We need 3,000 collets a year that grip a 12 mm h6 shank, close down to 11 mm, and open again by themselves.

Take the socket's mouth as datum. The socket is 25 mm across there and narrows at 8 degrees a side to 18.2 mm at 24.2 mm deep; it ends 31 mm deep. Ahead of the mouth sits the nut. Its 30 degree seat runs from 24.0 mm across at 8.4 mm to 21.5 mm at 10.6 mm, when the collet is open. Behind the seat is a recess of 27.6 mm, then a lip between 6.4 and 5.2 mm. The lip's bore is 25.1 mm, 1.2 mm off centre.

The collet has to click past this lip by hand, stay captive, and be drawn out by it. The nut pushes with 20 kN, and the cutter turns with 10 N m. Coolant is present. Grip must be even along the shank.

Closing and reopening by 1 mm calls for spring steel. I turn it from bar that is already hardened and tempered, grind the cones while it is solid, and slit it last, so the wheel never works on loose leaves.

Eight slits from each end, in turn, let the bore close parallel. Each is 0.6 mm wide and gives up at most π × 1 / 8 = 0.39 mm, at its open end. An even number matters: the 80 mm saw also reaches the far wall, where it runs in the opposite slit. At the bore, each slit stops 4 mm short of the far end, which leaves a web to spring.

The 25.6 mm head springs in by 0.5 mm to pass the lip. Behind it, the groove is 22 mm across, which clears the lip by 0.35 mm at its closest. Its 3.1 mm width holds the 1.2 mm lip, 0.3 mm of play and the 0.87 mm that the head moves in the seat. The long cone matches the socket's 8 degrees and bears over 21.5 mm when open.

The model, in CadQuery:

```python
"""Collet, built along Z with its front toward +Z. z = 0 is its front face, 11.7 ahead of the socket's mouth when open."""

from math import cos, radians, sin, sqrt, tan
import cadquery as cq

MOUTH_D = 25
SOCKET_ANGLE = 8
SOCKET_SLOPE = tan(radians(SOCKET_ANGLE))
COLLET_D, COLLET_L, COLLET_GAUGE, SHANK_D = 26, 34, 11.7, 12
HEAD_D, HEAD_L, HEAD_CHAMFER, SEAT_ANGLE = 25.6, 5, 0.2, 30  # the cone leads the head over the nut's lip, the chamfer back
SEAT_SLOPE = tan(radians(SEAT_ANGLE))
GROOVE_D, GROOVE_W, COLLET_CHAMFER = 22, 3.1, 0.5
SLITS, SLIT_W, SAW_D = 8, 0.6, 80  # so many from each end
WEB_L, WEB_ANGLE = 4, 25  # the web that closes a slit: its length and slant at the bore


def head_r(z):
    """Radius of the collet's front cone."""
    return COLLET_D / 2 - (z + HEAD_L) * SEAT_SLOPE


def cone_r(z):
    """Radius of the collet's long cone."""
    return MOUTH_D / 2 + (z + COLLET_GAUGE) * SOCKET_SLOPE


def saw_centre(way):
    """(r, z) at which the saw stops in a slit that opens to the front (1) or the rear (-1)."""
    web_z = -COLLET_L / 2 - way * (COLLET_L / 2 - WEB_L)
    return SHANK_D / 2 + SAW_D / 2 * sin(radians(WEB_ANGLE)), web_z + way * SAW_D / 2 * cos(radians(WEB_ANGLE))


COLLET_CONE = [(cone_r(z), z) for z in (-COLLET_L, -HEAD_L - GROOVE_W)]
COLLET_HEAD = [(HEAD_D / 2, (head_r(0) - HEAD_D / 2) / SEAT_SLOPE), (head_r(0), 0)]


def corners(a, b):
    """Selector of the sketch's vertices at these two (r, z)."""
    return cq.selectors.NearestToPointSelector((*a, 0)) + cq.selectors.NearestToPointSelector((*b, 0))


half = (
    cq.Sketch()
    .polygon([
        (SHANK_D / 2, -COLLET_L), *COLLET_CONE, (GROOVE_D / 2, -HEAD_L - GROOVE_W), (GROOVE_D / 2, -HEAD_L),
        (HEAD_D / 2, -HEAD_L), *COLLET_HEAD, (SHANK_D / 2, 0), (SHANK_D / 2, -COLLET_L),
    ])
    .vertices(corners(COLLET_CONE[0], (SHANK_D / 2, 0)))
    .chamfer(COLLET_CHAMFER)
    .reset()
    .vertices(corners(COLLET_CONE[1], (HEAD_D / 2, -HEAD_L)))
    .chamfer(HEAD_CHAMFER)
    .reset()
)
collet = cq.Workplane("XZ").placeSketch(half).revolve(360, (0, 0, 0), (0, 1, 0))

# Slits from the front and from the rear in turn
for way, start in ((1, 0), (-1, 180 / SLITS)):
    r, z = saw_centre(way)
    chord = sqrt((SAW_D / 2) ** 2 - r**2)  # half the saw's height at the collet's axis
    slit = (
        cq.Workplane("XZ")
        .moveTo(0, z - chord)
        .threePointArc((r + SAW_D / 2, z), (0, z + chord))
        .close()
        .extrude(SLIT_W / 2, both=True)
    )
    for i in range(SLITS):
        collet = collet.cut(slit.rotate((0, 0, 0), (0, 0, 1), start + i * 360 / SLITS))

result = collet
```
